Three 50 mm2 cables leave a steel cabinet through an opening in its back, and are gripped just outside by a two-part insulating clamp. This part carries the clamp on the cabinet's 2 mm back sheet. The clamp's underside lies 10.8 mm below the opening's lower edge, of which a rubber edge trim takes 8 mm. The clamp is 20 mm thick, centred 18 mm out from the sheet, and held down by two upright M6 screws 55 mm apart, whose 14 mm heads are welded on from below. In a supply fault of 10 kA the cables push each other sideways. 300 a year, in a damp space under a hood.

The sideways forces between the three cables balance inside the clamp, so its support mainly has to keep it in place. A short piece of steel angle, 32 x 32 x 4 mm, is enough.

One leg hangs down against the cabinet's back and is welded there, which stiffens the thin sheet behind the clamp. The other stands out level as the seat. The clamp covers 8 to 28 mm from the sheet, so the 32 mm leg supports its full thickness. The seat stays 2.8 mm below the rubber trim.

Two 6.6 mm holes lie 18 mm out and 55 mm apart. A screw head of 14 mm then clears the hanging leg by 18 - 7 - 4 = 7 mm, which leaves room to weld it. The length of 85 mm gives 15 mm beyond each hole's centre. Sawing and drilling stock angle needs no tooling, and the part is powder coated with the cabinet.

The part in CadQuery (millimetres):

```python
"""Power cleat ledge. A length of steel angle, welded to the cabinet's back under the cables' opening.

Origin: the heel at mid-length, where the seat's top meets the back sheet. As fitted, x points down, y out from the sheet and z along it.
"""

import cadquery as cq

POST = 32
ANGLE_T = 4
POWER_CLEAT_PITCH = 55
LEDGE_L = 85
BRACKET_GAUGE = 18
CLEAR = {4: 4.5, 5: 5.5, 6: 6.6, 8: 9, 10: 11, 12: 13.5, 20: 21}
SIDES = (1, -1)
POWER_CLEAT_BOLTS = [s * POWER_CLEAT_PITCH / 2 for s in SIDES]


def angle_section(leg, wall, hand=1):
    """Equal angle with its heel at the origin, one leg along +y and the other along x to the side of hand."""
    return (
        cq.Workplane("XY")
        .polyline([(0, 0), (hand * leg, 0), (hand * leg, wall), (hand * wall, wall), (hand * wall, leg), (0, leg)])
        .close()
    )


holes = (
    cq.Workplane("YZ")
    .pushPoints([(BRACKET_GAUGE, z) for z in POWER_CLEAT_BOLTS])
    .circle(CLEAR[6] / 2)
    .extrude(ANGLE_T)
)

result = angle_section(POST, ANGLE_T).extrude(LEDGE_L / 2, both=True).cut(holes)
```
